One side plate and hood for a small belt track on a window robot. Datum: belt middle, halfway between the axles; x along the track, y away from the glass, z toward this plate; mm.

- Belt: 18 wide, outside radius 18 round axles at x ±40. Glass at y −18.
- Pulley hubs end at z 9.3.
- Drive end, x −40: bush Ø8 x 4, inner face z 9.5, shaft Ø4 with a Ø6 shoulder at z 9.3.
- Idler end, x 40: axle Ø5 to z 16.5, moving ±0.8 along x. Its M3 jack screw at z 13.8 pushes on a face at x 35.7 and must not turn the axle.
- Opposite plate: face z −10; two posts at (±12, 8) end at z 10, 2.3 pilots.
- Chassis bosses: (±52, 18.5) in x, z, tops at y 5.
- A 1.8 sensor lead runs along the top.

The track carries 26 N, and the belt pulls up to 62 N on the idler; this plate takes half. Wet. 120,000 a year.

Hood and bearing plate are one ABS moulding that closes over the belt. The end wall is 2 mm and the hood 1.8. The hood clears the belt by 0.8 mm and stops 3 mm above the glass. The idler's full outward travel would use up that 0.8 mm, and the belt would rub on the hood. The hood's idler end therefore stands 0.5 mm further out, inside and outside alike, which leaves 0.5 mm at the end of that travel.

The end wall stands 1 mm off the belt's edge and guides it. Small collars come in to z 9.5, so the pulley hubs run on them with 0.2 mm of play.

The bush sits in a 12 mm hub. Six crush ribs grip it, which forgives moulding tolerance better than a plain press fit.

At the idler a slot 5.1 wide and 6.7 long gives the 0.8 mm each way. A lug beside it takes the jack screw, and its 3.1 mm notch keeps the axle from turning.

The feet have open-ended screw slots that leave along the mould's pull. Two hooks on the hood hold the sensor lead.

CAD program (CadQuery, mm):

```python
"""Track guard."""

from math import radians, tan
import cadquery as cq

WALL = 2
THIN = 1.8
DRAFT = 1
SIDES = (1, -1)
CLEAR = 3.2
LEAD_IN = 0.3
AXLE_X = 40
CHEEK, COLLAR, HUB_OUT = 10, 9.5, 14.3  # inner faces of the opposite plate and this one, their thrust collars, and their hubs
HOOD_R, SKIRT_Y = 20.6, -15
SHAFT_D = 4
BUSH_D = 8
BUSH_LENGTH = 4
IDLER_D = 5
TAKE_UP = 0.8
IDLER_ROOM = 0.5  # the hood's idler end stands further out, clear of the belt at full take-up
JACK_D = 3
JACK_Z = 13.8
JACK_TIP = AXLE_X - 4.3
GUARD_POSTS = [(-12, 8), (12, 8)]
FOOT_Y = 5
GUARD_FOOT = (52, 18.5)
CLIP_X, CLIP_GAP = 36, 2.6


def level(z, x=0, y=0):
    return cq.Workplane("XY", origin=(x, y, z))


def block(x0, x1, y0, y1, z0, z1, angle=DRAFT):
    """A rectangle extruded from z0 up to z1; its walls lean inward toward z1 by the draft angle."""
    return level(z0, (x0 + x1) / 2, (y0 + y1) / 2).rect(x1 - x0, y1 - y0).extrude(z1 - z0, taper=angle)


def hood(r, bottom, z0, z1):
    right = AXLE_X + IDLER_ROOM
    return (
        level(z0)
        .moveTo(-AXLE_X - r, bottom)
        .lineTo(right + r, bottom)
        .lineTo(right + r, 0)
        .tangentArcPoint((right, r), relative=False)
        .lineTo(-AXLE_X, r)
        .tangentArcPoint((-AXLE_X - r, 0), relative=False)
        .close()
        .extrude(z1 - z0, taper=0.6)
    )


def foot(x, z, root):
    """A foot with a screw slot that opens along the mould's pull."""
    lug = block(x - 4, x + 4, FOOT_Y - 0.05, FOOT_Y + WALL + 0.05, root, z + 4, 0.55)
    slot = (
        cq.Workplane("XZ")
        .moveTo(x - CLEAR / 2, z)
        .threePointArc((x, z - CLEAR / 2), (x + CLEAR / 2, z))
        .lineTo(x + CLEAR / 2 + 0.2, z + 5)
        .lineTo(x - CLEAR / 2 - 0.2, z + 5)
        .close()
        .extrude(20, both=True)
    )
    return lug.cut(slot)


def bush_seat(mouth):
    """A seat whose six straight crush ribs grip the bush; the shaft's shoulder shuts the bush in."""
    r, floor = (BUSH_D + 0.25) / 2, mouth + BUSH_LENGTH
    narrow = r - BUSH_LENGTH * tan(radians(0.6))
    hole = (
        cq.Workplane("XZ")
        .polyline([(0, mouth), (r + LEAD_IN, mouth), (r, mouth + LEAD_IN), (narrow, floor), (0, floor)])
        .close()
        .revolve(360, (0, 0), (0, 1))
    )
    ribs = level(mouth + 0.6).polarArray(BUSH_D / 2 + 0.95, 0, 360, 6).circle(1).extrude(BUSH_LENGTH - 0.6)
    return hole.cut(ribs)


def jack_lug():
    """The lug outside a cheek on which a jack screw bears; its notch keeps the axle from turning."""
    z0, z1 = CHEEK + WALL, JACK_Z + JACK_D / 2
    lug = block(JACK_TIP - 2.2, JACK_TIP + 1, -2.6, 2.6, z0, z1, 0.6)
    # The notch widens toward the lug's top
    x0, x1 = JACK_TIP + 0.02, AXLE_X
    spread = 2 * (z1 - z0) * tan(radians(0.6))
    notch = (
        cq.Workplane(cq.Plane(((x0 + x1) / 2, 0, z1), (1, 0, 0), (0, 0, -1)))
        .rect(x1 - x0 + spread, JACK_D + 0.1 + spread)
        .extrude(z1 - z0, taper=0.6)
    )
    return lug.cut(notch)


guard = hood(HOOD_R + 0.2, SKIRT_Y, -CHEEK, CHEEK + WALL)
guard = guard.cut(hood(HOOD_R + 0.2 - THIN, SKIRT_Y - 10, -CHEEK, CHEEK))

# Hub for the drive bush; collar, slot and lug for the idler
guard = (
    guard.union(level(COLLAR, -AXLE_X).circle((BUSH_D + 4) / 2).extrude(HUB_OUT - COLLAR))
    .union(level(COLLAR, AXLE_X).circle((IDLER_D + 5) / 2).extrude(CHEEK - COLLAR))
    .union(jack_lug())
    .cut(bush_seat(COLLAR).translate((-AXLE_X, 0, 0)))
    .cut(level(COLLAR, -AXLE_X).circle((SHAFT_D + 1.8) / 2).extrude(HUB_OUT - COLLAR, taper=2))
    .cut(
        level(COLLAR, AXLE_X)
        .slot2D(IDLER_D + 0.1 + 2 * TAKE_UP, IDLER_D + 0.1)
        .extrude(CHEEK + WALL - COLLAR)
    )
    .cut(level(CHEEK).pushPoints(GUARD_POSTS).circle(CLEAR / 2).extrude(WALL))
)

for side in SIDES:
    guard = guard.union(foot(side * GUARD_FOOT[0], GUARD_FOOT[1], CHEEK + WALL))

# Clips for the sensor lead
finger = HOOD_R + CLIP_GAP
for x in (-CLIP_X, CLIP_X):
    guard = guard.union(block(x - 2, x + 2, HOOD_R - 1, finger + THIN, -CHEEK, -CHEEK + 2.5, 0))
    guard = guard.union(block(x - 2, x + 2, finger, finger + THIN, -CHEEK + 2.5, -2))

result = guard
```
